Where the cables leave a motor's cast cover, a plastic cable block is screwed over a window. The joint needs a seal, and the wires must not chafe on the window's machined edges.

Datum: centre of the block's foot, X along the motor toward the rear.
- Block foot: 26 mm along X, 32 mm across. The flat pad beneath it narrows from 35 mm to 34 mm toward the rear.
- Window: X −1 to 11 mm, 17 mm wide, corner radius 3.5 mm. Its walls are up to 6.9 mm deep.
- Four M2.5 screws at X −2.5 and 9 mm, 12.4 mm each side of centre.
- The joint closes to a gap of 0.8 mm.
- Three 1.8 mm power cores, an earth core and fifteen 0.7 mm signal cores pass through.
- IP54, oil mist, warm cover.
- 10,000 a year.

Two jobs, sealing the joint and guarding the wires, can be done by one piece if the gasket has a collar that drops into the window. That shape cannot be cut from sheet, so it is moulded in NBR, which stands oil.

The flat part is 1 mm thick and closes to 0.8 mm, a squeeze of 20%. It measures 28 x 34 mm: 1 mm beyond the block all round, so a small misplacement leaves no edge uncovered, and still within the pad. Four 3 mm holes pass the screws.

The collar has the window's own outline, 12 x 17 mm with 3.5 mm corners, and is 7 mm long, so it lines even the deepest part of the wall. Its wall is 1 mm, which leaves a 10 x 15 mm opening for the cores. The collar also places the gasket while the block is being fitted.

The part in CadQuery (millimetres):

```python
"""Outlet gasket. Seals the block on the cover; its collar keeps the cores off the window's edges.

Z = 0 is the underside of the flat part, on the pad: 0.8 below the block's foot when the joint is closed. Z points up to the block.
"""

import cadquery as cq

GASKET_T = 1
BLOCK_L = 26
BLOCK_W = 32
BLOCK_SCREWS = (-2.5, 9)
BLOCK_SCREW_SIDE = 12.4
OUTLET = (-1, 11)
OUTLET_W = 17
OUTLET_R = 3.5
GASKET_RIM, GASKET_R = 1, 1.5
BUSH_T, BUSH_L = 1, 7  # the gasket's collar lines the window
BLOCK_HOLES = [(x, way * BLOCK_SCREW_SIDE) for x in BLOCK_SCREWS for way in (-1, 1)]

length, middle = OUTLET[1] - OUTLET[0], (sum(OUTLET) / 2, 0)

flat = (
    cq.Workplane("XY")
    .rect(BLOCK_L + 2 * GASKET_RIM, BLOCK_W + 2 * GASKET_RIM)
    .extrude(GASKET_T)
    .edges("|Z")
    .fillet(GASKET_R)
    .cut(cq.Workplane("XY").pushPoints(BLOCK_HOLES).circle(3 / 2).extrude(GASKET_T))
)
collar = (
    cq.Workplane("XY")
    .center(*middle)
    .rect(length, OUTLET_W)
    .extrude(-BUSH_L)
    .edges("|Z")
    .fillet(OUTLET_R)
)
window = (
    cq.Workplane("XY")
    .center(*middle)
    .rect(length - 2 * BUSH_T, OUTLET_W - 2 * BUSH_T)
    .extrude(BUSH_L, both=True)
    .edges("|Z")
    .fillet(OUTLET_R - BUSH_T)
)

result = flat.union(collar).cut(window)
```
